A drone stands on two removable legs under its flat-bottomed battery bay. This part holds one leg; an identical one, turned round, holds the other.

Origin: on the bay's underside, midway between its sides and 31.4 mm behind its front edge. x toward the leg, z up.

- The leg's axis passes (51.75, 0, −15.3), leaning 30° outward and down. Its end is a 21.6 mm shank with two flats 18 mm apart, facing ±y, from 5.5 mm above that point to 8 mm below, along the axis; the flats must stop it turning. A 28 mm flange bears 17 mm below the point.
- A hand-turned collar with a 30 × 3 trapezoidal thread clamps the flange.
- M3 screws through the bay: (54, ±25).
- Two straps, inner faces 6 mm apart, join both parts with M4 bolts at x = 11 and 26, z = −23. The parts also meet at x = 0.
- Hard landing: 133 N upward at x = 206.
- Outdoors. 1,200 a year.

The landing force acts 152 mm outside the screws: 20 N m that tries to spread the legs. The two parts push on each other at the top and the straps pull 21.5 mm lower, with about 940 N. Depth below the bay is therefore what carries the leg.

A shape with a slanted socket, thread and webs is cheapest moulded, in glass-filled nylon. The tool parts in the plane of the legs. The thread has flats at that parting so that it releases, and a slide forms the bore with its two flats, 0.2 mm clear of the shank's at their outer end and, with the draft, 0.07 mm at the shank's tip.

A 3 mm web runs from the socket to the middle. Along its lower edge a bar 6 mm thick and 14 mm high takes the straps. At a bolt hole 940 N gives 16 MPa, and under the two bolts 20 MPa.

Sloping braces spread the socket's load over a flange 62 mm wide. At the screws the flange is over 5 mm thick, elsewhere about 3 mm. The M3 holes are drilled afterwards.

The model, in CadQuery:

```python
"""Leg socket."""

import math
import cadquery as cq


def span(x0, x1, y0, y1):
    """The corners of a rectangle."""
    return [(x0, y0), (x1, y0), (x1, y1), (x0, y1)]


def slope(angle):
    return math.tan(math.radians(angle))


DRAFT, FINE_DRAFT = 1, 0.6
M3_HOLE = 3.4
M4_CLOSE = 4.1
ARM_Z = 424
HULL_Z = -26
STUB_D = 28
THREAD_D = 30
THREAD_ROOT_D = 28.2
THREAD_LEAD = 3
THREAD_ROOT_W = 1.35
THREAD_FLANK = 15
THREAD_FROM = 7.5
STUB_END = 17
TONGUE_D = 21.6
TONGUE_FLAT = 9
FLAT_TO = 8
TUBE_SEAT = 19.5
PACK_H = 98
PACK_PLAY = 0.5
PACK_Z = HULL_Z - PACK_PLAY - PACK_H / 2
BAY_FLOOR = 2
RAIL_H = 2.4
BAY_Z = PACK_Z - PACK_H / 2 - 0.1 - RAIL_H - BAY_FLOOR
SKID_X = 206
LEG_LEAN = 30
STRUT_L = 277
STRUT_SEAT = 12
SKID_CAP_D = 25
YOKE_X, YOKE_Y, YOKE_T, YOKE_SOCKET_D, YOKE_WEB = 60, 31, 3, 26.6, 24
YOKE_SCREWS, YOKE_PAD_X, YOKE_PAD_T = [(54, 25), (54, -25)], 43, 5.5  # outside the braces the flange is thicker
TIE_Z = -23
TIE_BOLTS = [(11, TIE_Z), (26, TIE_Z)]
TIE_BAR, TIE_BAR_T = [(0.3, -16), (45, -16), (47, -24), (38, -30), (2, -30), (0.3, -27)], 6

FOOT = cq.Location((SKID_X, 0, SKID_CAP_D / 2), (0, 1, 0), -LEG_LEAN)
OVER = cq.Location((0, 0, 0), (1, 0, 0), 180)
LEG_ROOT = FOOT * cq.Location((0, 0, STRUT_SEAT + STRUT_L + TUBE_SEAT)) * OVER
YOKE_SOCKET = cq.Location((0, 0, -ARM_Z - BAY_Z)) * LEG_ROOT


def turned(profile):
    """Revolves (radius, height) corners about the upright axis."""
    return cq.Workplane("XZ").polyline(profile).close().revolve(360, (0, 0), (0, 1))


def above(z):
    """All the room over a level."""
    return cq.Workplane("XY", origin=(0, 0, z)).box(200, 200, 100, centered=(True, True, False))


def placed(body):
    """Moves a body from the leg's axis to its place in the yoke."""
    return cq.Workplane(obj=body.val().moved(YOKE_SOCKET))


def cut_thread(body, root, crest, start, turns):
    """Cuts a right-hand groove about z, from its root's radius to beyond the crest's."""
    half = THREAD_ROOT_W / 2
    wide = half + abs(crest - root) * slope(THREAD_FLANK)
    path = cq.Wire.makeHelix(THREAD_LEAD, THREAD_LEAD, root)
    groove = (
        cq.Workplane("XZ")
        .polyline([(root, -half), (crest, -wide), (crest, wide), (root, half)])
        .close()
        .sweep(path, isFrenet=True)
    )
    for k in range(turns):
        body = body.cut(groove.translate((0, 0, start + k * THREAD_LEAD)))
    return body


def stub_thread():
    """The socket's threaded end, which takes the collar; its z runs down the leg's axis from the brief's point."""
    core, crest = STUB_D / 2 - 0.2, THREAD_D / 2
    end = turned([
        (0, THREAD_FROM), (core, THREAD_FROM), (crest, THREAD_FROM + 1),
        (crest, STUB_END - 1), (core, STUB_END), (0, STUB_END),
    ])
    end = cut_thread(end, THREAD_ROOT_D / 2, crest + 0.3, STUB_END - 4 * THREAD_LEAD, 5)
    # flats where the mould parts
    return end.intersect(
        cq.Workplane("XY").box(STUB_D, 2 * THREAD_D, STUB_END + 2, centered=(True, True, False))
    )


def yoke_core():
    """The room for a leg's root; its two flats keep the leg from turning."""
    radius, top, bottom = (TONGUE_D + 0.7) / 2, FLAT_TO - 1, -31
    core = turned([
        (0, -30), (radius - (STUB_END + 30) * slope(FINE_DRAFT), -30), (radius, STUB_END), (0, STUB_END),
    ])
    flat_y = TONGUE_FLAT + 0.2
    flat = (
        cq.Workplane("YZ")
        .polyline([(flat_y, top), (flat_y - (top - bottom) * slope(FINE_DRAFT), bottom), (15, bottom), (15, top)])
        .close()
        .extrude(15, both=True)
    )
    core = core.cut(flat).cut(flat.mirror("XZ"))
    return placed(core).cut(above(-YOKE_T))


def brace(y):
    """A section through the braces, which are thickest in the middle."""
    return [(1.4, -y), (1.8, 0), (1.4, y), (-1.4, y), (-1.8, 0), (-1.4, -y)]


def flange(x, thick):
    """A plate under the bay that tapers toward both its ends."""
    def section(taper):
        return span(x + taper / 8, YOKE_X - taper, taper / 8 - thick - 0.3, 0)

    return (
        cq.Workplane("XZ", origin=(0, YOKE_Y, 0))
        .polyline(section(2.6)).close()
        .workplane(offset=YOKE_Y)
        .polyline(section(0)).close()
        .workplane(offset=YOKE_Y)
        .polyline(section(2.6)).close()
        .loft(ruled=True)
    )


def socket_moulding():
    """Half of the yoke under the bay: the halves butt above, and two straps tie their bars below."""
    reach = YOKE_SOCKET.toTuple()[0][0]
    braces = (
        cq.Workplane("XY", origin=(0, 0, -18))
        .polyline(brace(31.5)).close()
        .workplane(offset=22)
        .polyline(brace(13)).close()
        .loft(ruled=True)
    )
    tube = (
        cq.Workplane("XY", origin=(0, 0, -30))
        .circle(YOKE_SOCKET_D / 2)
        .extrude(STUB_END + 30)
        .union(stub_thread())
        .union(braces)
    )
    web = (
        cq.Workplane("XZ")
        .polyline([(0, 0), (reach - 12, 0), (reach - 4, -YOKE_WEB), (0, -YOKE_WEB)])
        .close()
        .extrude(YOKE_T / 2, both=True, taper=DRAFT)
    )
    tie_bar = cq.Workplane("XZ").polyline(TIE_BAR).close().extrude(TIE_BAR_T / 2, both=True, taper=DRAFT)
    bolts = cq.Workplane("XZ").pushPoints(TIE_BOLTS).circle(M4_CLOSE / 2).extrude(TIE_BAR_T, both=True)
    return (
        placed(tube)
        .union(web)
        .union(tie_bar)
        .cut(bolts)
        .cut(above(-1))
        .union(flange(0, YOKE_T))
        .union(flange(YOKE_PAD_X, YOKE_PAD_T))
        .cut(yoke_core())
    )


screws = cq.Workplane("XY").pushPoints(YOKE_SCREWS).circle(M3_HOLE / 2).extrude(-YOKE_PAD_T - 1)

result = socket_moulding().cut(screws)
```
